This plate closes the back of a robot's body frame and keeps it square. Positions are mm: x from the middle, z from the floor.

- Two slotted uprights, 20 wide at x ±194, from z 255 to 986, take M4 nuts anywhere. Shell locks 16 across occupy them at z 300 and 960.
- Two bay liners: 3.5 mm screws at x ±110, z 298, 508, 709, 919; a 5 mm peg each at x 0, z 406 and 817.
- Rear shell: M4 threads at x ±135, z 300, 620, 940.
- Boards on 8 mm standoffs: holes 130 x 80 about z 615, 110 x 70 about z 810.
- Cable clips, M4: (±91.5, 497), (91.5, 690).
- Grommet holes: 16 mm at (±172, 343), (±172, 917), (60, 542), (60, 953); 25 mm at (±105, 592).
- Sideways push at the top: 60 N.
- 2,000 a year.

A frame of uprights and end plates folds sideways like a parallelogram. A sheet screwed to both uprights stops that, and the same sheet can carry everything at the back. So it stays flat: one laser-cut blank of 2 mm 5052, with no bends.

It runs from z 262 to 980 and is 406 mm wide where it laps the uprights. Near the top and bottom it narrows to 368, which leaves 2 mm beside the shell locks. Three screws a side, at z 380, 700 and 900, take the racking. A push of 60 N some 0.7 m up makes 42 N m; over the 388 mm between uprights that is 108 N, or 36 N a screw, up or down. Each upright also turns against the sheet with half of the 42 N m; over the 520 mm between its outer screws that is 40 N sideways. Together an outer screw bears 54 N, which is little for an M4.

Two millimetres is too thin to tap well, so nine clinch nuts give the M4 threads, and the standoffs are clinched too. The liners' screws pass through 4 mm holes, and 5.5 mm holes locate their pegs.

CAD program (build123d, mm):

```python
"""Back plate. Braces the frame, holds the liners and carries the door board and the screen's computer. Its y is the robot's z."""

import math
from build123d import *

UP = (0, 0, 1)
SIDES = (-1, 1)
CLEAR = {3: 3.4, 4: 4.5, 5: 5.5, 6: 6.6}  # clearance holes
CLINCH = {4: (5.4, 7.9, 2), 6: (8.7, 11, 4)}  # self-clinching nuts: shank, body, height
STANDOFF_D = 4.2


def both(*points):
    """The points, each after its mirror image across x = 0."""
    return [(side * p[0], *p[1:]) for p in points for side in SIDES]


def grid(x, y, centre=(0, 0)):
    """Four points, x and y to each side of the centre."""
    return [(centre[0] + i * x, centre[1] + j * y) for j in SIDES for i in SIDES]


def tan(degrees):
    return math.tan(math.radians(degrees))


WALL = 3
DEEP_DRAFT = 0.6
SLOT_Z0 = 330
SLOT_Z1 = 935
WELL_HOLES = {300: 6.5, 620: 5, 940: 6.5}
WELLS = both(*[(135, z) for z in WELL_HOLES])
BOARD_EDGE = 5
MOTOR_GROMMET = (25, 19, 31)
LEAD_GROMMET = (16, 12, 20)
FLOOR_Z = 252
FRAME_T = 3
SHELF_TOP = 666
FLOOR_TOP = FLOOR_Z + FRAME_T
UPRIGHT = 20
UPRIGHT_X = 194
UPRIGHT_YS = (-20, 165)
FLANGE_X = UPRIGHT_X - UPRIGHT / 2  # inner face of an upright
BACK_Y, BACK_T, BACK_Z0, BACK_Z1, BACK_SCREW_ZS = UPRIGHT_YS[1] + UPRIGHT / 2, 2, 262, 980, (380, 700, 900)
BAY = (314, 353, 296)
BAY_Y = -193
BAY_PAD = (25, 330, 4)
BAY_ZS = [top + BAY_PAD[2] + WALL for top in (FLOOR_TOP, SHELF_TOP)]  # floors
BAY_BOSSES, BAY_LEAD = grid(110, 105, (0, 145)), (60, 284)
BAY_PEG_END, BAY_PEG_D = (0, BACK_Y - BAY_Y + 2, BAY[2] / 2), 5
DOOR_BOARD, DOOR_BOARD_Z = (140, 90), 615
SCREEN_PC, SCREEN_PC_Z = (120, 80), 810
PINION_Z = 630
SENSOR_ZS = [PINION_Z + side * 287 for side in SIDES]
MOTOR_LEAD, SENSOR_LEAD_X, LAMP_LEAD_ZS = (105, 592), 172, [z + BAY_LEAD[1] - 4 for z in BAY_ZS]
CLIP_X = 80
CLIP_SCREW_X = 11.5
CLIP_ZS = [(-1, 497), (1, 497), (1, 690)]


def bay_place(z):
    """A liner leans back by its draft, so that its floor is level."""
    return Pos(0, BAY_Y, z) * Rot(-DEEP_DRAFT, 0, 0)


def bay_boss_ends(z):
    """Where a liner's bosses meet the back plate."""
    return [(x, BACK_Y, z + h - (BACK_Y - BAY_Y) * tan(DEEP_DRAFT)) for x, h in BAY_BOSSES]


def board_holes(size, y=0):
    return grid(size[0] / 2 - BOARD_EDGE, size[1] / 2 - BOARD_EDGE, (0, y))


BACK_STANDOFFS = board_holes(DOOR_BOARD, DOOR_BOARD_Z) + board_holes(SCREEN_PC, SCREEN_PC_Z)
BACK_GROMMETS = both(*[(SENSOR_LEAD_X, z) for z in SENSOR_ZS]) + [(BAY_LEAD[0], z) for z in LAMP_LEAD_ZS]
BACK_CLINCHES = WELLS + [(side * (CLIP_X + CLIP_SCREW_X), z) for side, z in CLIP_ZS]

half = UPRIGHT_X + 9
side = [(FLANGE_X, BACK_Z0), (FLANGE_X, SLOT_Z0 + 5), (half, SLOT_Z0 + 25), (half, SLOT_Z1 - 15), (FLANGE_X, SLOT_Z1 + 5), (FLANGE_X, BACK_Z1)]  # clear of the side shells' locks
with BuildPart() as plate:
    with BuildSketch() as outline:
        Polygon(*[(-x, z) for x, z in side[::-1]], *side, align=None)
        fillet(outline.vertices(), 4)
    extrude(amount=BACK_T, dir=UP)
    liner_holes = [(x, z) for bay in BAY_ZS for x, y, z in bay_boss_ends(bay)]
    pegs = [(0, (bay_place(bay) * Pos(BAY_PEG_END)).position.Z) for bay in BAY_ZS]
    for d, points in ((CLEAR[4], both(*[(UPRIGHT_X, z) for z in BACK_SCREW_ZS])), (4, liner_holes), (BAY_PEG_D + 0.5, pegs), (CLINCH[4][0], BACK_CLINCHES), (STANDOFF_D, BACK_STANDOFFS), (LEAD_GROMMET[0], BACK_GROMMETS), (MOTOR_GROMMET[0], both(MOTOR_LEAD))):
        with Locations(*points):
            Hole(d / 2)

result = plate.part
```
